Tail lighting, left half, for a toy helicopter: two side windows, a glowing spine on the boom and a strip up the fin, all lit by one LED. Its mirror twin meets it at the middle plane. Datum in mm: x from the nose, z from the floor.

The part goes in from inside a 1.5 mm shell and follows its inner face. The shell leaves open:
- a window from x 152 to 166, z 38 to 62, round at the rear
- a window with corners (175.5, 45.7) (174.2, 61) (202.2, 60.2) (202.8, 49)
- the boom's top from x 149 to 207.5, 11.4 wide from the middle at the front and 6.7 at the rear; the spine may rise to z 80
- 2.3 from the middle along the fin's front and top edges, to x 234

Pegs of 2 mm stand at (149, 48), (170, 45.5) and (207, 55). The LED's rib fills x 168 to 171.8, z 50.8 to 57.2. Yearly need: 200,000.

All four lit areas sit on one side of the middle plane and can be drawn sideways together, so I make them one injection moulding instead of four parts to align. Milky polypropylene spreads the single LED's light over the whole length.

A 1.1 mm flange lies behind the shell and joins the areas. The two panes are 1.3 mm thick and cored behind, so they glow evenly and do not sink; they stand 0.2 mm below the shell's skin. The spine has the same wall, and falls from z 75 at its front to 67.4 at its rear. Fine grooves 0.3 mm deep mark panels on panes and spine.

The LED's rib passes through a slot with nearly 0.2 mm to spare on each side. The pegs go through 2.2 mm holes and are headed over with heat, as polypropylene does not weld to the shell. The mould is gated at the hidden end of the fin's strip.

The model, in FreeCAD:

```python
"""Left boom glazing."""

import math
import FreeCAD as App
import Part
from FreeCAD import Vector

WALL = 1.5
DRAFT = 1  # degrees
PAST = 2  # forms are drawn this far across the seam, the middle plane, and cut off there at the end
GROOVE, GROOVE_DEPTH = 0.5, 0.3  # panel lines
STATIONS = (5, 20, 35, 50, 70, 90, 115, 138, 152, 175, 203, 245)
HALF_WIDTH = (13.8, 16.5, 19.1, 21.5, 23.7, 24.8, 25, 24.6, 22.6, 17.9, 12.9, 6.6)
WIDEST_Z, TUMBLEHOME = 45, 3.3  # the sides lean in by this much 44 above their widest line
BELLY_Z = 17.1
CABIN = ((15.5, 15.8), (15.5, 36.2), (18.6, 36.6), (32.8, 64.7, 3.8), (49.8, 69.6, 1), (66.4, 89.8, 2.2), (103.6, 90.3, 1.5), (107.5, 74), (140, 55), (168, 40), (167, BELLY_Z + 0.9, 2), (34, BELLY_Z + 1.8))
CABIN_CROWN = (0, 0, 2.2, 2.4, 1.9, 0.6, 0, 0, 0, 0, 0, 0)
SHOULDER = ((100, 50), (100, 79.6), (139, 79.2, 5), (146.5, 64), (146.5, 50))
SHOULDER_EDGE_Z = 77
BOOM = ((135, 30), (135, 66), (237.5, 63.8, 1.5), (238, 46.5, 2), (160, 32.6))
BOOM_EDGE_Z = 62.4
BOOM_CREASE = (-50, -45, -40, -35, -30, -20, -5, 14, 27, 42, 47.8, 52.5)  # height at each station below which the boom tucks in
BOOM_TUCK = 0.35
FIN = ((201.5, 58), (224.6, 96.9, 2), (238.8, 94.5, 3), (227.8, 58))
FIN_HALF = 6.3
MOON_WINDOW = ((154.2, 37.8, 0.6), (151.8, 62, 0.6), (165.6, 60.6, 11), (165.6, 38.4, 9.4))
BOOM_WINDOW = ((175.5, 45.7), (174.2, 61), (202.2, 60.2), (202.8, 49))
PLAY, GLAZING, PANE_T, PANE_SUNK = 0.1, 1.1, 1.3, 0.2
LINING = WALL + PLAY + GLAZING  # the depth of its inner face
SPINE = ((149, 60), (149, 75, 1), (207.5, 67.4), (207.5, 60))
SPINE_HALF = (11.4, 6.7)
STRIP_HALF, STRIP_END_X = 2.3, 234
SPINE_LINES = (158, 189)
PANE_LINES = (((189, 48), (189, 60)), *(((153.6, z), (157.6, z)) for z in (42.5, 49, 55.5)), *(((x, 50 - half), (x, 50 + half)) for x, half in ((159, 7.5), (161, 6), (163, 4))))
BOOM_ZONE = ((151.6, 35.4), (145.4, 45), (145.4, 51), (149.4, 60), (147.6, 70), (206, 70), (206, 60.4), (210.6, 58), (210.6, 52), (205.4, 46.6), (174, 42.4), (163, 35.8))
BOOM_STAKES = ((149, 48), (170, 45.5), (207, 55))
STAKE_R = 1
STRIP_ZONE = ((202, 64), (223, 102), (STRIP_END_X, 102), (STRIP_END_X, 91.9), (225.9, 92.1), (209.6, 64))
BOOM_LAMP_X, BOOM_LAMP_Z = 169.4, 54

FLAT = App.Rotation()
SIDE = App.Rotation(Vector(1, 0, 0), 90)  # its normal points out of the left side
OUT = 45  # beyond the skin


def outline(corners, offset=0, plane=FLAT):
    """A closed wire through corners (u, v) or (u, v, radius), that far along the plane's normal."""
    marks = []
    for k, corner in enumerate(corners):
        at = Vector(*corner[:2])
        if len(corner) == 2:
            marks.append((at,))
            continue
        back, on = ((Vector(*corners[i % len(corners)][:2]) - at).normalize() for i in (k - 1, k + 1))
        half = back.getAngle(on) / 2
        run = corner[2] / math.tan(half)
        middle = (back + on).normalize() * (corner[2] * (1 / math.sin(half) - 1))
        marks.append((at + back * run, at + middle, at + on * run))
    edges = []
    for mark, after in zip(marks, marks[1:] + marks[:1]):
        if len(mark) == 3:
            edges.append(Part.Arc(*mark).toShape())
        edges.append(Part.LineSegment(mark[-1], after[0]).toShape())
    place = App.Placement(plane.multVec(Vector(0, 0, offset)), plane)
    return Part.Wire(edges).transformed(place.toMatrix())


def inset(corners, gaps):
    """The corners with each edge moved inward by its gap (one number for all)."""
    count = len(corners)
    gaps = gaps if isinstance(gaps, (list, tuple)) else [gaps] * count
    at = [Vector(*corner[:2]) for corner in corners]
    sense = math.copysign(1, sum(a.cross(b).z for a, b in zip(at, at[1:] + at[:1])))
    inward = [Vector(0, 0, sense).cross(b - a).normalize() for a, b in zip(at, at[1:] + at[:1])]
    moved = []
    for k, corner in enumerate(corners):
        m, n, g, h = inward[k - 1], inward[k], gaps[k - 1], gaps[k]
        turn = m.cross(n).z
        point = (corner[0] + (g * n.y - h * m.y) / turn, corner[1] + (h * m.x - g * n.x) / turn)
        moved.append(point + tuple(max(r - math.copysign(1, turn * sense) * min(g, h), 0.4) for r in corner[2:]))
    return moved


def oblong(u0, u1, v0, v1):
    return [(u0, v0), (u0, v1), (u1, v1), (u1, v0)]


def prism(corners, start, end, plane=FLAT):
    """The outline at start, drawn to end along the plane's normal."""
    return Part.Face(outline(corners, start, plane)).extrude(plane.multVec(Vector(0, 0, end - start)))


def stroke(a, b, width=GROOVE):
    """The outline of a straight line of that width."""
    along = (Vector(*b) - Vector(*a)).normalize() * (width / 2)
    return [(p[0] + s * along.x - t * along.y, p[1] + s * along.y + t * along.x) for p, s, t in ((a, -0.5, 1), (b, 0.5, 1), (b, 0.5, -1), (a, -0.5, -1))]


def strokes(lines):
    return [stroke(a, b) for line in lines for a, b in zip(line, line[1:])]


def slab(profile, half=30, depth=0, crowns=None):
    """A side profile drawn out from the seam with draft and crowned edges."""
    levels = (-PAST, half / 2, half) if crowns else (-PAST, half)
    crowns = crowns or [0] * len(profile)
    slope = math.tan(math.radians(DRAFT))
    wires = []
    for y in levels:
        gaps = [depth * math.hypot(1, c * y / 200) + y * slope + c * (y / 20) ** 2 for c in crowns]
        wires.append(outline(inset(profile, gaps), y, SIDE))
    return Part.makeLoft(wires, True, len(levels) == 2, False, 8)


def flank(levels, ruled=True):
    """What lies inside a side that is lofted through plan curves: (z, half width at each station)."""
    wires = []
    for z, widths in levels:
        points = [Vector(x, -w, z) for x, w in zip(STATIONS, widths)]
        corners = (points[-1], Vector(STATIONS[-1], OUT, z), Vector(STATIONS[0], OUT, z), points[0])
        curve = Part.BSplineCurve()
        curve.interpolate(Points=points, Parameters=[float(x) for x in STATIONS])
        wires.append(Part.Wire([curve.toShape(), *(Part.LineSegment(a, b).toShape() for a, b in zip(corners, corners[1:]))]))
    return Part.makeLoft(wires, True, ruled, False, 8)


def widths_at(z, depth):
    return [w - TUMBLEHOME * ((z - WIDEST_Z) / 44) ** 2 - depth for w in HALF_WIDTH]


def side(depth=0):
    return flank([(z, widths_at(z, depth)) for z in (WIDEST_Z - 55, WIDEST_Z, WIDEST_Z + 55)], ruled=False)


def bevel(edge_z, depth):
    """Inside the 45 degree edge that begins at edge_z."""
    return flank([(edge_z + rise, widths_at(edge_z, 1.41 * depth + rise)) for rise in (-15, 8)]).fuse(prism(oblong(100, 244, -40, 40), 10, edge_z - 10))


def hull(depth):
    """Cabin, shoulder and boom."""
    tuck = flank([(z, [w - 1.06 * depth + BOOM_TUCK * (z - crease) for w, crease in zip(widths_at(WIDEST_Z, 0), BOOM_CREASE)]) for z in (25, 70)])
    body = slab(BOOM, depth=depth).common(bevel(BOOM_EDGE_Z, depth)).common(tuck)
    body = body.fuse(slab(SHOULDER, depth=depth).common(bevel(SHOULDER_EDGE_Z, depth)))
    body = body.fuse(slab(CABIN, depth=depth, crowns=CABIN_CROWN))
    return body.common(side(depth))


def fin(depth=0):
    return slab(FIN, FIN_HALF - depth, depth, crowns=(12, 6, 4, 0))


def through(corners, start=4):
    """An outline on the side, drawn out through the skin."""
    return prism(corners, start, OUT, plane=SIDE)


def disc(x, z, radius, start=4):
    return Part.makeCylinder(radius, OUT - start, Vector(x, -start, z), Vector(0, -1, 0))


def spine_plan(depth=0):
    x0, x1 = SPINE[0][0], SPINE[-1][0]
    return inset(((x0 - 0.1, PAST + 3), (x0 + 0.2, -SPINE_HALF[0]), (x1 - 0.1, -SPINE_HALF[1]), (x1 + 0.1, PAST + 3)), depth)


def lamp_rib(grow=0):
    return oblong(BOOM_LAMP_X - 1.2 - grow, BOOM_LAMP_X + 2.2 + grow, BOOM_LAMP_Z - 3 - grow, BOOM_LAMP_Z + 3 + grow)


def far_side():
    return prism(oblong(-20, 270, -10, 120), 0, -OUT, plane=SIDE)


def stake_holes(stakes):
    return [disc(x, z, STAKE_R + PLAY) for x, z in stakes]


def spine(depth=0):
    return slab(SPINE, 14, depth, crowns=(0, 4, 0, 0)).common(prism(spine_plan(depth + PLAY), 50, 80))


def boom_glazing_forms():
    """Outside and inside of the left half: two panes, the spine and the strip up the fin."""
    outside = hull(WALL + PLAY).common(slab(BOOM_ZONE))
    skin = hull(PANE_SUNK)
    for window in (MOON_WINDOW, BOOM_WINDOW):
        outside = outside.fuse(skin.common(through(inset(window, PLAY), 8)))
    groove_floor = side(PANE_SUNK + GROOVE_DEPTH)
    for line in strokes(PANE_LINES):
        outside = outside.cut(through(line).cut(groove_floor))
    ridge = spine()
    groove_floor = spine(GROOVE_DEPTH)
    for x in SPINE_LINES:
        ridge = ridge.cut(through(stroke((x, BOOM[1][1]), (x, SPINE[1][1] + 1)), -PAST - 1).cut(groove_floor))
    outside = outside.fuse(ridge)
    outside = outside.fuse(fin().common(slab(STRIP_ZONE, STRIP_HALF - PLAY, PLAY)))
    outside = outside.fuse(fin(WALL + PLAY).common(slab(STRIP_ZONE, 8, 2 * PLAY)))

    inside = hull(LINING)
    for form in (spine(PANE_T), fin(LINING), far_side()):
        inside = inside.fuse(form)
    skin = hull(PANE_SUNK + PANE_T)
    for window in (BOOM_WINDOW, ((154.2, 37.8), (151.8, 62), *MOON_WINDOW[2:])):
        inside = inside.fuse(skin.common(through(inset(window, PANE_T))))
    for form in [through(lamp_rib(0.35))] + stake_holes(BOOM_STAKES):
        inside = inside.fuse(form)
    return outside, inside


outside, inside = boom_glazing_forms()
result = outside.cut(inside)
Part.show(result)
```
